At the end of the robot's forearm an upright housing holds the wrist's reducer and motor. Datum: its axis and its lower rim.

- A seat ring for the reducer, 170.8 mm in diameter, fills the lowest 16 mm and must stop against something above.
- A collar with a 178.2 mm bore slips over the top 15 mm, ending at 195 mm.
- The forearm, a 130 mm square tube, meets the side from 29 to 159 mm; its end is cut to suit.
- Reducer and motor go in from above and need 145 mm.
- Motor leads leave into the forearm at 107 mm, through a grommet for a 32 mm hole.
- A 6 mm gauge pin enters at 8 mm, a quarter turn from the leads.

The load pulls 1.5 kN down, and 1.5 kN sideways 0.4 m below the forearm's middle. 60 a year.

The housing is a plain cylinder with precise ends, so I turn it from S235 tube, 180 mm outside with a 6 mm wall, faced to 195 mm.

Raw tube is not round enough inside for the seat ring. The lower end is bored to 171 mm, 16 mm deep. That gives the ring 0.2 mm of play, and the step left above is its stop. A 0.8 mm lead-in helps it enter. The top 15 mm are turned down to 178 mm for the collar.

Where it is bored, 4.5 mm of wall remain. The sideways load bends the housing with 1,500 × 0.4 = 600 N m, under 6 MPa there. The 168 mm inside leaves 11.5 mm round the reducer.

The 32 mm lead hole opens into the forearm, so no lead shows outside. The 6 mm gauge hole is drilled near the lower rim. Ring, collar and forearm are welded on.

CAD program (CadQuery, mm):

```python
"""Wrist shell."""

import math
import cadquery as cq

ZERO_D = 6
WRIST_ZERO = 90
LEAD_HOLE = 32
TUBE_CLEAN = 3
SEAT_STEP = 2
WRIST_D = 180
WRIST_WALL = 6
WRIST_Z = 1473
WRIST_H = 195
WRIST_LEAD_Z = 1580
COLLAR_H = 15
NECK_D = 178
WRIST_GEAR_LOW = 3
WRIST_GEAR_SEAT = 21
LEAD_IN = 0.8


def radial(degrees, z):
    """A frame on the axis whose z points outward."""
    a = math.radians(degrees)
    return cq.Workplane(cq.Plane(origin=(0, 0, z), xDir=(0, 0, -1), normal=(math.cos(a), math.sin(a), 0)))


def shell_outline(d, wall, height, depth, neck=0):
    """A tube that is bored out to this depth from below; its top may be turned down to a neck for the collar."""
    r, seat = d / 2 - wall, d / 2 - wall + TUBE_CLEAN / 2
    top = [(d / 2, height - COLLAR_H), (neck / 2, height - COLLAR_H), (neck / 2, height)] if neck else [(d / 2, height)]
    return [(seat + LEAD_IN, 0), (d / 2, 0), *top, (r, height), (r, depth), (seat, depth), (seat, LEAD_IN)]


WRIST_SHELL = shell_outline(WRIST_D, WRIST_WALL, WRIST_H, WRIST_GEAR_SEAT - WRIST_GEAR_LOW - SEAT_STEP, NECK_D)
WRIST_SHELL_HOLES = [(radial(180, WRIST_LEAD_Z - WRIST_Z), LEAD_HOLE), (radial(WRIST_ZERO, 8), ZERO_D)]

shell = cq.Workplane("XZ").polyline(WRIST_SHELL).close().revolve(360, (0, 0, 0), (0, 1, 0))
for face, size in WRIST_SHELL_HOLES:
    shell = shell.cut(face.circle(size / 2).extrude(WRIST_D))

result = shell
```
